Two upright posts carry the back of a folding camping chair and guide its rear seat corners. All heights are from the post's lower end.

- The lower end stands in a foot's socket, 16.3 mm in bore, with a 4 mm blind rivet at 11.5 mm.
- A seat joint with a 16.8 mm bore slides on the post. Its top is at 402 mm open and 564 mm folded, and it must run freely.
- A collar of 16.3 mm bore is blind-riveted on at 575.5 mm, and the back's cloth pocket at 706.5 mm, both 4 mm. All three rivets are set from the rear.
- The pocket's sewn end lies at 799 mm. Its last 16 mm are seam, and a plug with a 3 mm head closes the post.
- Leaning back puts 75 N rearward on each post's top; the cloth also pulls inward.
- Outdoors, in rain. 400,000 a year.

The bores ask for a 16 mm tube. With 70 µm of powder coat it measures 16.14 mm, which leaves 0.16 mm in the sockets and 0.66 mm in the sliding joint. The length follows from the pocket: 799 less 16 for the seam and 3 for the plug is 780 mm.

The worst bending is at the top of the open seat joint: 75 N × 378 mm = 28 Nm. A wall of 1 mm gives a section modulus of 166 mm³, so that is 170 MPa. S355 steel yields at 355, and the rest is reserve for the cloth's inward pull.

The piece is welded tube, sawn square, drilled and coated. Its three 4.2 mm holes go through the rear wall only, which a rearward lean puts in compression, and the front wall stays whole. The sliding joint stops 11 mm below the collar's rivet, so it never runs over a hole.

The model, in FreeCAD:

```python
"""Post."""

import FreeCAD as App
import Part
from FreeCAD import Vector
from math import radians, sin

TUBE, TUBE_WALL = 16, 1
BRACE_PITCH = 535
OPEN, FOLDED = 44, 86  # a brace's angle to the floor
POCKET_RIVET_Z = 710
POST_LENGTH = 780
BLIND_HOLE = 4.2
PAD = 3.5
PIVOT_Z = 17
SOCKET_HOLE_Z = 15
STOP_HOLE_Z = 5
FLANGE = 2
BACK_H = 2.5
SQUEEZE = 0.2
CLOTH = 0.5
RISE = BRACE_PITCH * sin(radians(OPEN))
TRAVEL = BRACE_PITCH * sin(radians(FOLDED)) - RISE
HUB_TOP = 2 * PIVOT_Z + RISE
UNDER_CLOTH = BACK_H + CLOTH - SQUEEZE / 2  # a panel above what carries its grommet
SEAT_Z = HUB_TOP + UNDER_CLOTH
STOP_Z = round(SEAT_Z + CLOTH + FLANGE + TRAVEL + 1)  # just above the folded seat
POST_HOLES = [z - PAD for z in (SOCKET_HOLE_Z, STOP_Z + STOP_HOLE_Z, POCKET_RIVET_Z)]

post = Part.makeCylinder(TUBE / 2, POST_LENGTH).cut(
    Part.makeCylinder(TUBE / 2 - TUBE_WALL, POST_LENGTH)
)
holes = [
    Part.makeCylinder(BLIND_HOLE / 2, TUBE, Vector(0, 0, z), Vector(0, 1, 0))
    for z in POST_HOLES
]

result = post.cut(holes)
Part.show(result)
```
